- Stiffens the top of a lifting bail on an underwater vehicle's latch, where the ship's wire pulls.
- The bail is a U of 40 x 8 mm stainless flat bar, upside down. Datum: the centre of its crown's underside. The legs' inner faces are 54.5 mm to each side, and the inner bends have an 8 mm radius.
- The wire ends in an M16 stud that comes down through the crown's middle and reaches 44 mm below the datum. A lock nut, 19.6 mm high, goes on under this part.
- Pull: 6,500 N upward on the nut.
- Wet with seawater at every launch.
- 12 a year.

Alone, the 8 mm crown would fold. Taken as a beam over 93 mm, it sees 6,500 x 93 / 4 = 151 N m, and beside a 17 mm hole its section gives over 600 MPa. This bar takes that bending and passes the pull out to the bends, from where the legs carry it.

It is therefore 93 mm long, exactly the flat between the bends, and 40 mm wide like the bail. At 20 mm thick, with the same hole, the stress is 151,000 / 1,533 = 99 MPa, about half of what 316 yields at. The stud allows little more: 20 mm of bar and 19.6 mm of nut use 39.6 of its 44 mm.

Flat bar of 40 x 20 mm already has the section. It is sawn to length and drilled in a jig. The same steel as the bail avoids corrosion between them.

CAD program (build123d, mm):

```python
"""Crosshead. Lies under the bail's crown and carries the wire's pull out to its bends."""

from build123d import *

LATCH_D = 145
LATCH_WALL = 10
BAIL_WIDE = 40
BAIL_THICK = 8
BAIL_BEND = 8
CROSSHEAD = 20
BAIL_HALF = LATCH_D / 2 - LATCH_WALL
CLEAR = {3: 3.4, 4: 4.5, 5: 5.5, 6: 6.6, 8: 9, 10: 11, 12: 13.5, 16: 17}
HANG = (Align.CENTER, Align.CENTER, Align.MAX)


def cut_hole(corners):
    rim = [(0, 0, 1), (corners[0][0], 0, 1), *[(r, 0, z) for r, z in corners[1:]]]
    add(Solid.revolve(Face(Wire.make_polygon(rim)), 360, Axis.Z), mode=Mode.SUBTRACT)


def bored(d, depth):
    cut_hole([(d / 2, 0), (d / 2, -depth), (0, -depth)])


with BuildPart() as bar:
    Box(BAIL_WIDE, 2 * (BAIL_HALF - BAIL_THICK - BAIL_BEND), CROSSHEAD, align=HANG)
    with Locations((0, 0, 0)):
        bored(CLEAR[16], CROSSHEAD)

result = bar.part
```
